Between squeezes this lever keeps a caulking gun's rod from running back; pushed by the thumb, it frees the rod. Datum: the rod's axis.

The rod is 8 mm, hardened and dry, and pushes rearward with up to 1,500 N. The lever's top bears rearward on a fixed nose of 1.5 mm radius, centred 20.3 mm above the axis and 15 mm wide. A 4 mm fin runs through the middle of the nose and ends 8.8 mm below its centre, so the lever must straddle it. A spring round the rod, 16.5 mm outside, pushes the lever rearward with about 17 N.

The thumb pushes forward some 40 mm below the axis. A stop allows about 5° of swing, and the rod must then slide freely, for 30 N at most. Wet sites; 100,000 a year.

A plate with a close hole, cocked by the spring, holds the rod one way and lets it pass the other. With 3 mm of thickness and an 8.4 mm hole it bites at 6.5°. Its edges then stand 3.9 mm apart, so it locks from a friction of 3.9 / (2 x 20.3) = 0.10. Pushed 4.5° back, the hole clears the rod by 0.3 mm.

The price of thin sheet is stress: above the hole 1,500 N x 16 mm bends it at about 670 MPa. So it is C45, stamped, hardened to a spring temper, zinc plated and baked. Life at full load has to be tested.

A slot, 5 mm wide and 11 mm deep, straddles the fin. The blade is 24 mm wide to leave metal beside the hole. Below, it bends rearward by 31° round an 8 mm radius into a 20 mm tail with round corners, where the thumb pushes. The spring needs about 7 N there. A rod still under load needs far more: at 1,500 N and a friction of 0.15 it is 1,500 x (20.3 - 3.9 / 0.30) / 60, or about 180 N, six times the 30 N allowed. So a loaded rod is freed during a squeeze: the trigger carries the rod forward, the 1,500 N in that sum falls to nothing at the lever, and the thumb has only the spring's 7 N to overcome, within the 30 N. This goes into the gun's instructions: squeeze the trigger to take the load off the lever, push the lever and hold it there, then let the trigger go. Without the squeeze, the lever still needs the 180 N.

CAD program (CadQuery, mm):

```python
"""Release lever. Its spring cocks it on the rod, which then can only go forward. x runs down the lever from the nose's centre, not from the rod's axis; its front face lies on z = 0."""

from math import cos, radians, sin
import cadquery as cq

NOSE, NOSE_R = (-68.3, 20.3), 1.5
LEVER_T = 3
LEVER_W = 24
LEVER_BORE = 8.4
LEVER_TILT = 6.5
LEVER_TOP, LEVER_KNEE, LEVER_BEND, LEVER_BEND_R, LEVER_TAIL = 1.5, 44.5, 31, 8, 20
FORK_W, FORK_ROOT, FORK_R, TAIL_R = 5, 9.5, 1.5, 5
LEVER_HOLE = (NOSE[1] - (NOSE_R + LEVER_T / 2) * sin(radians(LEVER_TILT))) / cos(radians(LEVER_TILT))


def knee(radius, angle):
    """The point (x, z) on the bend, at this radius and angle round the knee's axis."""
    a = radians(angle)
    return LEVER_KNEE + radius * sin(a), LEVER_T + LEVER_BEND_R - radius * cos(a)


outer_r = LEVER_BEND_R + LEVER_T
fork = cq.Workplane("XY").center(-LEVER_TOP, 0).rect(2 * (LEVER_TOP + FORK_ROOT), FORK_W).extrude(LEVER_T)
bore = cq.Workplane("XY").center(LEVER_HOLE, 0).circle(LEVER_BORE / 2).extrude(LEVER_T)

lever = (
    cq.Workplane("XZ")
    .moveTo(-LEVER_TOP, 0)
    .lineTo(LEVER_KNEE, 0)
    .threePointArc(knee(outer_r, LEVER_BEND / 2), knee(outer_r, LEVER_BEND))
    .polarLine(LEVER_TAIL, LEVER_BEND)
    .polarLine(LEVER_T, LEVER_BEND + 90)
    .lineTo(*knee(LEVER_BEND_R, LEVER_BEND))
    .threePointArc(knee(LEVER_BEND_R, LEVER_BEND / 2), (LEVER_KNEE, LEVER_T))
    .lineTo(-LEVER_TOP, LEVER_T)
    .close()
    .extrude(LEVER_W / 2, both=True)
    .cut(fork)
    .edges("|Z")
    .fillet(FORK_R)
    .cut(bore)
    .faces(">X")
    .edges("not |Y")
    .fillet(TAIL_R)
)

result = lever
```
